A gearbox's input shaft has a 19 mm bore, 38 mm deep, that a screw clamp squeezes over the first 13 mm, while the motor's shaft is 14 mm across and reaches 36 mm into it; this part fills the space between them and passes 8 Nm at up to 1,000 rpm without play. The motor's 5 mm wide key stands 2 mm proud of its shaft from 9 to 34 mm inside the bore's mouth, and the motor's face leaves 2.4 mm free in front of that mouth. The part is put in first, upright, before the motor is lowered into it, and 3,000 are needed a year.

The part has to close onto the shaft when the clamp is tightened, and it has to let the key by. One slot does both: 5.2 mm wide, through one side and along the whole length. It passes the 5 mm key with 0.1 mm on each side.

It is turned from C45 with a 14 mm bore and an 18.97 mm outside, so it slides in by hand and needs little squeeze before it grips. The wall is about 2.5 mm. The clamp's friction carries the torque into the input shaft.

The body is 30 mm long, so it supports the motor shaft well beyond the 13 mm clamp. A 22 mm rim, 1 mm thick, stops it at the bore's mouth, so it cannot drop in while the motor is lowered, and stays within the 2.4 mm gap. A 0.5 mm chamfer leads the shaft in. The slot is milled, and the part is tumbled and oiled.

The part in CadQuery (millimetres):

```python
"""Sleeve, upright on its inner end at z = 0; the bore's mouth is at z = 30, under the rim."""

import cadquery as cq

SLIP = 0.03  # off the shaft of a spigot or a sliding seat
LEAD_IN = 0.5
INPUT_BORE = 19
SLEEVE_L, SLEEVE_RIM_D, SLEEVE_RIM_L, SLEEVE_SLOT = 30, 22, 1, 5.2
MOTOR_SHAFT_D = 14

SLEEVE_END = SLEEVE_L + SLEEVE_RIM_L

sleeve = (
    cq.Workplane("XY")
    .circle((INPUT_BORE - SLIP) / 2)
    .extrude(SLEEVE_L)
    .faces("<Z")
    .edges()
    .chamfer(LEAD_IN)
    .faces(">Z")
    .workplane()
    .circle(SLEEVE_RIM_D / 2)
    .extrude(SLEEVE_RIM_L)
    .faces(">Z")
    .workplane()
    .hole(MOTOR_SHAFT_D)
    .faces(">Z")
    .edges(cq.selectors.RadiusNthSelector(0))
    .chamfer(LEAD_IN)
)
slot = cq.Workplane("XY").box(SLEEVE_SLOT, SLEEVE_RIM_D, SLEEVE_END, centered=(True, False, False))

result = sleeve.cut(slot)
```
